- Holds three AA cells side by side in a toy robot's head, and the speaker below them. Datum: middle plane, waist axis (y back), height of the cell axes; mm.
- Cells: up to 14.5 x 50.5, fore and aft, the middle one reversed, in a bay centred at y -3.9. A 10 wide ribbon under them lifts them out.
- Contacts at each end: 0.3 strips, 16 high, one 25.8 wide across two cells and one 11 wide with a solder tag below. Barbs stand out 0.25 on both edges, up to 4 from the foot. At each plus end a leaf reaches 1.2 into the bay. Springs 7.6 across press on the minus ends with 2 to 4 N.
- A cell put in backwards must not make contact.
- Head shells: 3.2 sockets, 3.8 deep, at x ±27.5, y -18 and 12, height 9.2.
- Hollow behind: ball of radius 42.4 about y 5, height -16.3.
- Lid screw: M2 insert, 3 x 4, at y 29.5, height 10.
- Speaker: 28 x 5, facing down, rim at y 4, height -14.5.
- 100,000 a year.

One ABS moulding does all of it: a bay for the cells, a deck round its top, and a speaker ring underneath. The bay is 44.6 mm wide for three cells on a 14.8 mm pitch. Low ribs part the cells and leave a gap for the ribbon.

The contacts stand in slots that at the floor are 0.4 mm wide and 0.08 mm shorter than the strips, so these press in. The draft uses up that grip within 4 mm of the floor, and the strips' barbs do the holding. Lands in front of them give the protection against reversed cells. Beside a plus contact they start 3 mm from the cell's axis, so a pip passes but a flat end cannot. Beside a minus contact they start 4.4 mm out, enough for the spring.

Four 3 mm pegs on the deck's edges enter the shells' sockets, so closing the head holds the tray without screws. A boss behind the bay takes the insert, which is set hot. Its hole is 2.7 mm across, which leaves the insert 0.15 mm of plastic a side to sink into; a hole of 3.0 mm, the insert's own size, would not grip it. The speaker is glued against a ledge in a 28.2 mm bore, and a notch in the ring lets its wires out.

The mould parts through the pegs, and the core forms bay and slots in one draw.

The model, in FreeCAD:

```python
"""Battery tray. The cell axes, the brief's height 0, lie at z = 148.5 here; x and y are the brief's."""

import math
import FreeCAD as App
import Part
from FreeCAD import Vector

WALL = 1.6
THIN = 1.4  # wall of the small mouldings
DRAFT = 1
LEAST_DRAFT = 0.6  # the bay's walls, lands and slots
GAP = 0.1  # a side, between pieces that stand still
GRIP = 0.08  # on the width at the floor, where a strip is pressed; its barbs bite besides
LEAD = 0.3  # lead-in chamfers
HEAD_Y = 5
LID_SCREW_Y = 29.5
INSERT_D, INSERT_L = 3, 4
INSERT_GRIP = 0.3  # on the diameter, where the insert is set hot
RIBBON_W = 10
RIBBON_T = 0.1
CELL_D = 14.3
CELL_PITCH = 14.8
CELL_Y = -3.9
CELL_Z = 148.5
TRAY_W, TRAY_L, TRAY_TOP, DECK_HALF, DECK_FRONT, DECK_R = 44.6, 56.6, 158.5, 27.5, -35.5, 32.5
TRAY_FLOOR = CELL_Z - CELL_D / 2 - RIBBON_T
TRAY_PEGS, TRAY_PEG_D, TRAY_PEG_L = (-18, 12), 3, 3.5
CONTACT_W = 11
CONTACT_SLOT = 0.4
PLUS_GAP, MINUS_GAP = 6, 8.8  # what the lands leave free about a cell's axis; only its pip passes the narrow one
TAG_W = 3
SPEAKER_D = 28
SPEAKER_RIM_H = 0.6
SPEAKER_Y, SPEAKER_Z = 4, 134
X = Vector(1, 0, 0)
Z = Vector(0, 0, 1)


def tan(degrees):
    return math.tan(math.radians(degrees))


def boss(at, way, d, length, draft=0):
    """A round boss, peg or hole, d across at its start, that narrows along its way by draft (or widens, if that is negative)."""
    if draft:
        return Part.makeCone(d / 2, d / 2 - length * tan(draft), length, Vector(*at), way)
    return Part.makeCylinder(d / 2, length, Vector(*at), way)


def oblong(x0, x1, y0, y1, z):
    return Part.makePolygon([Vector(x0, y0, z), Vector(x1, y0, z), Vector(x1, y1, z), Vector(x0, y1, z), Vector(x0, y0, z)])


def block(x0, x1, y0, y1, z, length, draft):
    """An upright block, sized at its foot, that narrows upwards by draft (or widens, if that is negative)."""
    d = length * tan(draft)
    return Part.makeLoft([oblong(x0, x1, y0, y1, z), oblong(x0 + d, x1 - d, y0 + d, y1 - d, z + length)], True, True)


CONTACTS = {"bridge": (-CELL_PITCH / 2, CONTACT_W + CELL_PITCH), "end": (CELL_PITCH, CONTACT_W)}
TRAY_ENDS = [
    App.Placement(Vector(0, CELL_Y, TRAY_FLOOR), App.Rotation(Z, turn)) * App.Placement(Vector(0, -TRAY_L / 2, 0), App.Rotation())
    for turn in (0, 180)
]
MINUS_AT = [(-CELL_PITCH, CELL_PITCH), (0,)]  # at the front end and at the back end


def tray_hollow(z, length, grow=0):
    return block(-TRAY_W / 2 - grow, TRAY_W / 2 + grow, CELL_Y - TRAY_L / 2 - grow, CELL_Y + TRAY_L / 2 + grow, z, length, -LEAST_DRAFT)


def contact_slots(minus, reach, length):
    slots = []
    for x, wide in CONTACTS.values():
        slots.append(block(x - (wide - GRIP) / 2, x + (wide - GRIP) / 2, 0, CONTACT_SLOT, 0, length, -LEAST_DRAFT))
    for cells in ((-CELL_PITCH, 0), (CELL_PITCH, CELL_PITCH)):
        first, last = [x + s * (MINUS_GAP if x in minus else PLUS_GAP) / 2 for s, x in zip((-1, 1), cells)]
        # Starts within the contact's slot, which is wider
        slots.append(block(first, last, CONTACT_SLOT / 2, reach, 0, length, -LEAST_DRAFT))
    return slots


depth, under, deck = TRAY_TOP - TRAY_FLOOR, TRAY_FLOOR - THIN, TRAY_TOP - WALL

corner = 5
side_y = HEAD_Y + math.sqrt(DECK_R**2 - DECK_HALF**2)  # where the round head meets the straight sides
bend = corner * (1 - math.sqrt(0.5))
p1 = Vector(-DECK_HALF + corner, DECK_FRONT, deck)
p2 = Vector(DECK_HALF - corner, DECK_FRONT, deck)
p3 = Vector(DECK_HALF, DECK_FRONT + corner, deck)
p4 = Vector(DECK_HALF, side_y, deck)
p5 = Vector(-DECK_HALF, side_y, deck)
p6 = Vector(-DECK_HALF, DECK_FRONT + corner, deck)
profile = Part.Wire([
    Part.LineSegment(p1, p2).toShape(),
    Part.Arc(p2, Vector(DECK_HALF - bend, DECK_FRONT + bend, deck), p3).toShape(),
    Part.LineSegment(p3, p4).toShape(),
    Part.Arc(p4, Vector(0, HEAD_Y + DECK_R, deck), p5).toShape(),
    Part.LineSegment(p5, p6).toShape(),
    Part.Arc(p6, Vector(-DECK_HALF + bend, DECK_FRONT + bend, deck), p1).toShape(),
])
tray = Part.Face(profile).extrude(Z * WALL)
tray = tray.fuse(tray_hollow(under, deck - under, THIN)).removeSplitter()
tray = tray.cut(tray_hollow(TRAY_FLOOR, depth))

# Lands at both ends, slotted for the contacts; they keep a reversed cell off the plus leaf
lip = CONTACT_SLOT + 1.2
for end, minus in zip(TRAY_ENDS, MINUS_AT):
    place = end.toMatrix()
    land = block(-TRAY_W / 2 - 0.6, TRAY_W / 2 + 0.6, -0.6, lip + 0.2, 0, depth, LEAST_DRAFT)
    tray = tray.fuse(land.transformed(place)).removeSplitter()
    for slot in contact_slots(minus, lip + 1, depth):
        tray = tray.cut(slot.transformed(place))
    tag = Part.makeBox(TAG_W + 0.6, 1.2, THIN, Vector(CELL_PITCH - TAG_W / 2 - 0.3, 0, -THIN))
    tray = tray.cut(tag.transformed(place)).removeSplitter()

# Ribs between the cells, with a gap for the ribbon
for x in (-CELL_PITCH / 2, CELL_PITCH / 2):
    for s in (-1, 1):
        y0, y1 = sorted((CELL_Y + s * (RIBBON_W / 2 + 1), CELL_Y + s * 18))
        tray = tray.fuse(block(x - 0.6, x + 0.6, y0, y1, TRAY_FLOOR, 4.5, DRAFT))

# Pegs for the shells, and the boss for the insert that takes the lid's screw
for y in TRAY_PEGS:
    for s in (-1, 1):
        tray = tray.fuse(boss((s * (DECK_HALF - 2.5), y, TRAY_TOP - WALL / 2), X * s, TRAY_PEG_D, TRAY_PEG_L + 2.5))
tray = tray.removeSplitter()
peg_ends = [e for e in tray.Edges if abs(e.CenterOfMass.x) > DECK_HALF + TRAY_PEG_L - 0.01]
tray = tray.makeChamfer(LEAD, peg_ends)
tray = tray.fuse(boss((0, LID_SCREW_Y, deck), -Z, 2 * INSERT_D + 2 * GAP, INSERT_L + 2 - WALL, DRAFT))
tray = tray.cut(boss((0, LID_SCREW_Y, TRAY_TOP), -Z, INSERT_D - INSERT_GRIP, INSERT_L + 1))

# Seat for the speaker, with a gap for its wires
ledge = SPEAKER_Z + SPEAKER_RIM_H + 0.5
tray = tray.fuse(boss((0, SPEAKER_Y, under), -Z, SPEAKER_D + 2.8, under - SPEAKER_Z, DRAFT)).removeSplitter()
tray = tray.cut(boss((0, SPEAKER_Y, SPEAKER_Z), Z, SPEAKER_D + 2 * GAP, ledge - SPEAKER_Z))
tray = tray.cut(boss((0, SPEAKER_Y, ledge), Z, SPEAKER_D - 1.6, under - ledge, DRAFT))
tray = tray.cut(block(-3, 3, SPEAKER_Y - SPEAKER_D / 2 - 3, SPEAKER_Y, SPEAKER_Z, under - SPEAKER_Z, DRAFT))

result = tray.removeSplitter()
Part.show(result)
```
